- Turns a camera head and carries its bracket with up to 5 kg of sensors.
- Datum: its underside, which rests on a shoulder of the shaft.
- Shaft: 22 mm across, 24 mm long above the shoulder, with a flat from 12 mm up.
- Pinion: module 1, 24 teeth, 66 mm from the shaft's axis. It overlaps the lowest 7.5 mm.
- The motor's shaft ends 8 mm above the datum. The bracket has to swing over it.
- Bracket: feet begin 22 mm from the axis; four M4 screws at (±14, ±32) mm.
- An inductive switch with an 8 mm face looks up from 1 mm below, 43 mm from the axis. It needs one mark per turn.
- Torque: 1.7 N m peak.
- Closed head, no oil bath. 50 a year.

The pinion and its distance give the tooth count: 2 x 66 - 24 = 108, a ratio of 4.5.

The tooth force is 1.7 / 0.054 = 31 N. Over 7.5 mm of contact that bends a tooth to roughly 10 MPa, so 6061 is strong enough and keeps the turning mass low. The teeth are thinned by 0.08 mm, so the pair runs free.

The disc is 12 mm thick. The bracket's feet lie on top of it and so pass 4 mm over the motor's shaft.

A hub of 40 mm rises another 12 mm, inside the bracket's feet. An M5 set screw through it, 19 mm up, presses on the shaft's flat and carries the torque.

For the switch there is a 12 mm hole at 43 mm radius, wider than its 8 mm face. Four M4 threads take the bracket. The blank is turned with its bore, then the teeth are hobbed.

The model, in CadQuery:

```python
"""Pan wheel."""

import math
import cadquery as cq

HOME_R, HOME_TURN, HOME_HOLE = 43, 120, 12
PAN_SEAT = 22
MODULE = 1
WHEEL_TEETH = 108
BACKLASH = 0.08
GEAR_T = 12
GEAR_HUB = 40
GEAR_HUB_L = 12
YOKE_SCREWS = (28, 64)


def spur(teeth):
    """Involute teeth of 20 degrees, one on +x."""
    pitch = MODULE * teeth / 2
    base, tip, root = pitch * math.cos(math.radians(20)), pitch + MODULE, pitch - 1.25 * MODULE

    def involute(r):
        angle = math.acos(min(base / r, 1))
        return math.tan(angle) - angle

    def point(r, k, side):
        angle = 2 * math.pi * k / teeth + side * ((math.pi * MODULE / 2 - BACKLASH) / (2 * pitch) + involute(pitch) - involute(r))
        return (r * math.cos(angle), r * math.sin(angle))

    gear = cq.Workplane("XY").moveTo(*point(root, 0, -1))
    for k in range(teeth):
        if k:
            gear = gear.lineTo(*point(root, k, -1))
        gear = (
            gear.threePointArc(point(pitch, k, -1), point(tip, k, -1))
            .lineTo(*point(tip, k, 1))
            .threePointArc(point(pitch, k, 1), point(root, k, 1))
        )
    return gear.close()


HOME_AT = (-HOME_R * math.sin(math.radians(HOME_TURN)), HOME_R * math.cos(math.radians(HOME_TURN)))
GEAR_SET_Z = GEAR_T + GEAR_HUB_L / 2 + 1


def make_pan_wheel():
    hub = cq.Workplane("XY").circle(GEAR_HUB / 2).extrude(GEAR_T + GEAR_HUB_L)
    set_screw = cq.Workplane("YZ", origin=(0, 0, GEAR_SET_Z)).circle(5 / 2).extrude(GEAR_HUB / 2)
    return (
        spur(WHEEL_TEETH)
        .extrude(GEAR_T)
        .union(hub)
        .cut(set_screw)
        .faces(">Z")
        .workplane(origin=(0, 0, 0))
        .hole(PAN_SEAT)
        .rarray(*YOKE_SCREWS, 2, 2)
        .hole(4)
        .pushPoints([HOME_AT])
        .hole(HOME_HOLE)
    )


result = make_pan_wheel()
```
